Upper half of a 230 V charging adapter's housing, with terminals at 100 °C. Datum: mid-length on the axis; x towards the cable, z up from the joint, mm.

- Lower half: 89 x 59; sealant tongues 1.5 wide, 1 high, at y ±27.6; towers for 2.9 screws at (±17, ±20), top z -3.5, with 1 mm O-rings in 5.7 recesses 0.8 deep.
- Nose feet, x ±38 to ±41.5: radius 25.8, flat at z 18.8; the outer 2 is a flange 1.55 larger. Beyond, the cable nose keeps 25.8; the car nose is 42.1 wide at z 2.3, top z 15.2.
- Retainers bear inward at x ±38.
- Button at x 33.5: diameter 5.6, top z 24.4, stroke 1.2, 1 mm O-ring on 4.2, stem 3, spring 5.4 above z 16.
- Board top z 8.4; screws x 12.5, 25.5.
- 100 N hangs at x 178, car nose held.
- Outdoors, IP54; 20,000 yearly.

Live parts at 230 V and 100 °C need a stiff, flame-resistant housing, so the shell is PA6-GF30 V0. It is injection moulded and pulled straight along z.

Each nose channel is 4.1 mm wide at the joint for a 3.5 mm foot and narrows by 0.9 degrees a side. The foot drops in freely and wedges about 19 mm up. Below the car nose's widest line the opening runs straight down; following the nose would leave a 0.1 mm undercut.

The cable bends the housing with 100 N x 0.218 m = 22 N·m. If both halves act as one tube, which is to be tested, about 4,400 mm³ at the 2 mm channel wall gives 5 MPa.

The roof is 2.5 mm thick but the rims are 3.9, because 2.5 would leave 0.35 mm on each side of the 1.8 mm sealant groove. The 7 mm bosses and the 5.8 mm button bore squeeze their O-rings by 20%.

CAD program (FreeCAD, mm):

```python
"""Upper shell."""

import FreeCAD as App
import Part
from FreeCAD import Vector
from math import atan2, copysign, cos, pi, radians, sin, sqrt, tan

BODY_L, BODY_R, BODY_FLAT, BODY_CORNER = 89, 29.5, 22.5, 10
WALL, DRAFT, CORE_DRAFT, PLAY, BLEND = 2.5, 1, 0.5, 0.1, 0.5
FIT, CHANNEL_PLAY, CHANNEL_DRAFT = 0.15, 0.3, 0.9  # the channel narrows until it wedges the nose's foot
RIB_T, RIB_H, RIM_Y, CHANNEL_WALL = 1.5, 5.5, 25.6, 2  # a rib behind each nose backs its retainer
WINDOW_W, WINDOW_H = 30, 8  # the wires' way through the rib at the car end
SEAM_Y = 27.6
GROOVE_L = 79
GROOVE_W = 1.8
GROOVE_H = 2.2
PILOT_D = 2.5
CLEAR_D = 3.2
SHELL_BOSS_D = 7
SHELL_SCREWS = [(x, y) for x in (-17, 17) for y in (-20, 20)]
BOSS_Z = -3.5
ENTRY_DEPTH = 6
PILOT_DEPTH = 20
FOOT = 3.7
NOSE_X = 38
FLANGE_Z = 3.5
CAR_BOTTOM = 17
CAR_DROP = 3
CAR_ARCS = [(20, 40), (23, 65), (7, 60)]  # radius and angle of chin, side and shoulder
BUTTON_X = 33.5
BUTTON_D = 5.6
BEZEL_D = 8.5
BEZEL_H = 1
BEZEL_MOUTH = 6.4
BEZEL_EDGE = 0.8
BUTTON_PROUD = 0.9
BUTTON_H = 3.8
BUTTON_STEM_D = 3
BUTTON_L = 7.8
BUTTON_WELL_D = 8.2
FLOOR_T = 1.5
SPRING_L = 4.6
BUTTON_Z, CLIP_Z = BODY_FLAT + BEZEL_H + BUTTON_PROUD - BUTTON_H, -SPRING_L - FLOOR_T
SWITCH_H = 2.8
SWITCH_TRAVEL = 1.6
BOARD_SCREWS = [(-8, 0), (-21, 0)]
BOARD_BOSS_D = 4.8
BOARD_PILOT_D = 1.8
BOARD_TOP = BUTTON_Z - BUTTON_L - SWITCH_TRAVEL - SWITCH_H


def polygon(points):
    """A face from its corners."""
    return Part.Face(Part.makePolygon(points + points[:1]))


def dee(inset):
    """The body's section, a circle with a flat top, drawn in by inset."""
    r, corner, flat = BODY_R - inset, BODY_CORNER - inset, BODY_FLAT - inset
    z = flat - corner
    y = sqrt((r - corner) ** 2 - z ** 2)
    low = atan2(z, y)
    mid = (low + pi / 2) / 2
    # Where the right corner starts, its middle, and where it meets the circle
    right = [(y, flat), (y + corner * cos(mid), z + corner * sin(mid)), (r * cos(low), r * sin(low))]
    a, b, c = [Vector(0, v, w) for v, w in right]
    d, e, f = [Vector(0, -v, w) for v, w in right]
    curves = [Part.LineSegment(d, a), Part.Arc(a, b, c), Part.Arc(c, Vector(0, 0, -r), f), Part.Arc(f, e, d)]
    return Part.Face(Part.Wire([curve.toShape() for curve in curves]))


def shield(inset):
    """The car nose's section, drawn in by inset, about a datum that lies CAR_DROP under the axis."""
    point, way = Vector(0, 0, inset - CAR_BOTTOM), 0
    right, left = [], []
    for radius, angle in CAR_ARCS:
        r, turn = radius - inset, radians(angle)
        centre = point + Vector(0, -sin(way), cos(way)) * r
        middle, end = [centre + Vector(0, sin(a), -cos(a)) * r for a in (way + turn / 2, way + turn)]
        right = right + [Part.Arc(point, middle, end)]
        left = [Part.Arc(*[Vector(0, -p.y, p.z) for p in (end, middle, point)])] + left
        point, way = end, way + turn
    top = Vector(0, 0, point.z + point.y * tan((pi - way) / 2))
    crown = Part.Arc(point, top, Vector(0, -point.y, point.z))
    return Part.Face(Part.Wire([curve.toShape() for curve in right + [crown] + left]))


def drafted(x, y, length, width, start, end, draft=CORE_DRAFT):
    """A rectangle about (x, y) drawn out along z from start to end, narrowing by draft on the way."""
    h = end - start
    lean = h * tan(radians(draft))
    l, w = length / 2, width / 2
    block = Part.makeWedge(-l, 0, -w, lean - w, lean - l, l, h, w, w - lean, l - lean)
    block.Placement = App.Placement(Vector(x, y, start), App.Rotation(Vector(1, 0, 0), 90))
    return block


def posts(points, d, start, end, draft=CORE_DRAFT):
    """Round bosses or cores, of diameter d at start."""
    h = end - start
    return [Part.makeCone(d / 2, d / 2 - h * tan(radians(draft)), h, Vector(x, y, start)) for x, y in points]


def prism(section, x0=-BODY_L / 2, x1=BODY_L / 2):
    return section.translated(Vector(x0, 0, 0)).extrude(Vector(x1 - x0, 0, 0))


def bay(section, x0=-BODY_L / 2, x1=BODY_L / 2, draft=DRAFT):
    """The upper half of a prism, its ends drafted from the parting."""
    high = BODY_R + 1
    lean = high * tan(radians(draft))
    side = polygon([Vector(x, -high, z) for x, z in [(x0, 0), (x1, 0), (x1 - lean, high), (x0 + lean, high)]])
    return side.extrude(Vector(0, 2 * high, 0)).common(prism(section, x0 - 1, x1 + 1))


def outer_form():
    form = bay(dee(0))
    edges = [e for e in form.Edges if abs(e.CenterOfMass.x) > NOSE_X and e.CenterOfMass.z > 1]
    return form.makeFillet(BLEND, edges)


def channel():
    """The room for a nose's foot, between a rib and the end wall, drawn at the cable end."""
    return bay(dee(CHANNEL_WALL), NOSE_X - CHANNEL_PLAY, NOSE_X + FLANGE_Z + CHANNEL_PLAY, CHANNEL_DRAFT)


def gap(width, height):
    """An opening that narrows away from the parting."""
    low, high = width / 2, width / 2 - height * tan(radians(DRAFT))
    return polygon([Vector(0, -low, 0), Vector(0, low, 0), Vector(0, high, height), Vector(0, -high, height)])


def half_shell():
    """A trough with thick rims, and at each end a channel for a nose."""
    rib = NOSE_X - CHANNEL_PLAY - RIB_T
    room = bay(dee(WALL), -rib, rib).common(prism(gap(2 * RIM_Y, BODY_R)))
    car_opening = shield(-FIT).translated(Vector(0, 0, -CAR_DROP))
    # straight down from the nose's widest line, so that it drops in
    (chin_r, chin_angle), (side_r, _) = CAR_ARCS[:2]
    width = 2 * (side_r + FIT + (chin_r - side_r) * sin(radians(chin_angle))) + PLAY
    drop = Part.makeBox(BODY_L - NOSE_X, width, 3 * CAR_DROP, Vector(-BODY_L, -width / 2, -1.5 * CAR_DROP))

    shell = outer_form().cut(room)
    shell = shell.cut(channel())
    shell = shell.cut(channel().rotated(Vector(0, 0, 0), Vector(0, 0, 1), 180))
    shell = shell.cut(prism(dee(WALL + RIB_H), 0, NOSE_X))
    shell = shell.cut(prism(gap(WINDOW_W, WINDOW_H), -NOSE_X, 0))
    shell = shell.cut(prism(dee(FOOT - FIT), NOSE_X, BODY_L))
    shell = shell.cut(prism(car_opening, -BODY_L, -NOSE_X))
    shell = shell.cut(drop)
    return shell.removeSplitter()


def screw_bosses(d):
    """The four bosses of a shell, each tied to the side wall by a rib."""
    bosses = posts(SHELL_SCREWS, d, BOSS_Z, BODY_R, -CORE_DRAFT)
    ribs = [drafted(x, y + copysign(d / 2 + 2, y), RIB_T, 5, 1 - BOSS_Z, BODY_R, -CORE_DRAFT) for x, y in SHELL_SCREWS]
    return bosses[0].multiFuse(bosses[1:] + ribs).common(prism(dee(WALL - 1)))


def seam(width, length, height):
    return [drafted(0, y, length, width, 0, height) for y in (-SEAM_Y, SEAM_Y)]


def button_bore():
    """A lead-in, the bore that the button's O-ring runs in, the spring's room, and the stem's hole in the floor."""
    r, stem, top = BUTTON_D / 2 + PLAY, BUTTON_STEM_D / 2 + PLAY, BUTTON_H - BUTTON_PROUD
    bore = turned([(0, CLIP_Z), (stem, CLIP_Z), (stem, -SPRING_L), (r - PLAY / 2, -SPRING_L), (r, -BLEND),
                   (r, top - BLEND), (BEZEL_MOUTH / 2, top), (0, top)])
    return bore.translated(Vector(BUTTON_X, 0, BUTTON_Z))


def turned(profile):
    """A solid of revolution about z, from points (radius, z)."""
    return polygon([Vector(r, 0, z) for r, z in profile]).revolve(Vector(0, 0, 0), Vector(0, 0, 1), 360)


roof, button = BODY_FLAT - WALL, [(BUTTON_X, 0)]
board_screws = [(BUTTON_X + x, y) for x, y in BOARD_SCREWS]

part = half_shell()
part = part.cut(seam(GROOVE_W, GROOVE_L, GROOVE_H))
part = part.fuse(screw_bosses(SHELL_BOSS_D)).removeSplitter()
part = part.cut(posts(SHELL_SCREWS, CLEAR_D, BOSS_Z, BOSS_Z + ENTRY_DEPTH))
part = part.cut(posts(SHELL_SCREWS, PILOT_D, BOSS_Z + ENTRY_DEPTH, BOSS_Z + PILOT_DEPTH))
part = part.fuse(posts(board_screws, BOARD_BOSS_D, BOARD_TOP, roof, -CORE_DRAFT)).removeSplitter()
part = part.cut(posts(board_screws, BOARD_PILOT_D, BOARD_TOP, roof))

# Bezel, and the button's well under it
bezel = posts(button, BEZEL_D, BODY_FLAT, BODY_FLAT + BEZEL_H, DRAFT)[0]
bezel = bezel.makeFillet(BEZEL_EDGE, [e for e in bezel.Edges if e.CenterOfMass.z > BODY_FLAT + BEZEL_H - 0.01])
part = part.fuse(bezel).removeSplitter()
part = part.fuse(posts(button, BUTTON_WELL_D, BUTTON_Z + CLIP_Z, roof, -CORE_DRAFT)).removeSplitter()
part = part.cut(button_bore())

result = part.removeSplitter()
Part.show(result)
```
